- Swinging jaw of an air gripper, carrying the customer's finger.
- Datum: pivot axis, Y toward the finger, X outward from the gripper's centre plane, which lies at X -11. A mirrored jaw works beyond it in the same plane.
- Pivot: a bush pressed into a 5.5 H6 hole.
- Drive: a 3.01 mm hardened pin, pressed in at X -5.79, Y -6.89. It slides in a forked link with a 4.2 mm gap, along a slot that runs outward and toward the finger at 50° to X.
- Finger: M3 screw, 2.5 H8 dowel and M3 screw at X 2, Y 20, 15.5 and 11.
- Swing: 4.5° inward, 20° outward, four times a second.
- A cover slot 4.5 mm wide ends at X -3.8, about 8 mm above the pivot. The jaw should keep it shut there in every position.
- At rest: 50 N lengthwise, 1.6 N m about any axis.
- Oil mist and damp air; 8,000 a year.

The 4.2 mm fork sets the thickness: 4 mm. The finger part is 8 mm wide. Across a 3.2 mm screw hole a side moment of 1.6 N m gives 1,600 / (4.8 x 4² / 6) = 125 MPa, a little more with the chamfers, which is easy for hardened 420 stainless. The hardness also keeps a firm seat for the drive pin, which sees 1,600 / 9 = 178 N with the jaw parallel and 1,600 / (9 x cos 20°) = 189 N with it fully open.

Casting gives the whole outline with its chamfered edges, so only holes and flat faces are left to machine. The faces and the bores for bush and pin are ground after hardening.

A hub of 6 mm radius leaves 3.25 mm round the bush. On the inner side it grows to an 8.2 mm arc about the pivot; being concentric, the arc keeps the cover's slot shut through the swing. The arm's end has a radius of 2.75 mm. That leaves 1.25 mm round the pin and 0.9 mm to the other jaw's arm when both are open.

The model, in CadQuery:

```python
"""Jaw."""

from math import acos, cos, degrees, radians, sin, sqrt
import cadquery as cq

LEAD_IN = 0.3
PIN_D = 3
ARM_BORE = PIN_D
BUSH_D = 5.5
JAW_T, JAW_W, JAW_L = 4, 8, 23
HUB_R, SHIELD_R, ROOT_R = 6, 8.2, 3  # the shield is concentric with the pivot and keeps the cap's slot shut
JAW_CHAMFER, TIP_R = 0.25, 0.4
FINGER_SCREW_D, FINGER_DOWEL_D = 3.2, 2.5  # the user's finger: two M3 screws and a dowel, 2.5 H8
FINGER_PITCH, FINGER_END = 4.5, 3
ARM_L, ARM_R = 9, 2.75
SLOT_ANGLE = 50
ARM_ANGLE = SLOT_ANGLE  # the arm lies along its slot when the jaws are parallel, where the lever is longest
SIDES = (1, -1)


def polar(radius, angle):
    return cq.Vector(radius * cos(radians(angle)), radius * sin(radians(angle)))


DRIVE_HOLE = polar(ARM_L, 180 + ARM_ANGLE)
FINGER_HOLES = [(HUB_R - JAW_W / 2, JAW_L - FINGER_END - k * FINGER_PITCH) for k in range(3)]


def jaw_blank():
    """The jaw without its holes: the pivot at the origin, the finger along y, the drive arm toward -x."""
    inner = HUB_R - JAW_W
    root = cq.Vector(inner, sqrt(SHIELD_R**2 - inner**2))
    root_angle = degrees(acos(inner / SHIELD_R))
    arm = 180 + ARM_ANGLE
    upper = arm - degrees(acos((SHIELD_R - ARM_R) / ARM_L))
    lower = arm + degrees(acos((HUB_R - ARM_R) / ARM_L))
    arm_start = DRIVE_HOLE + polar(ARM_R, upper)
    hub_start = polar(HUB_R, lower)
    return (
        cq.Workplane("XY", origin=(0, 0, -JAW_T / 2))
        .moveTo(HUB_R, 0)
        .lineTo(HUB_R, JAW_L)
        .lineTo(inner, JAW_L)
        .lineTo(root.x, root.y)
        .threePointArc(polar(SHIELD_R, (root_angle + upper) / 2), polar(SHIELD_R, upper))
        .lineTo(arm_start.x, arm_start.y)
        .threePointArc(DRIVE_HOLE + polar(ARM_R, (upper + lower) / 2), DRIVE_HOLE + polar(ARM_R, lower))
        .lineTo(hub_start.x, hub_start.y)
        .threePointArc(polar(HUB_R, (lower + 360) / 2), (HUB_R, 0))
        .close()
        .extrude(JAW_T)
        .edges("|Z")
        .edges(cq.selectors.NearestToPointSelector((root.x, root.y, 0)))
        .fillet(ROOT_R)
        .edges("|Z")
        .edges(">Y")
        .fillet(TIP_R)
        .faces("|Z")
        .edges()
        .chamfer(JAW_CHAMFER)
    )


JAW_HOLES = [
    ((0, 0), BUSH_D),
    ((DRIVE_HOLE.x, DRIVE_HOLE.y), ARM_BORE),
    *zip(FINGER_HOLES, (FINGER_SCREW_D, FINGER_DOWEL_D, FINGER_SCREW_D)),
]

jaw = jaw_blank()
for side in SIDES:
    face = cq.Workplane(cq.Plane((0, 0, side * JAW_T / 2), (1, 0, 0), (0, 0, side)))
    for (x, y), d in JAW_HOLES:
        jaw = jaw.copyWorkplane(face).pushPoints([(x, side * y)]).cskHole(d, d + 2 * LEAD_IN, 90)

result = jaw
```
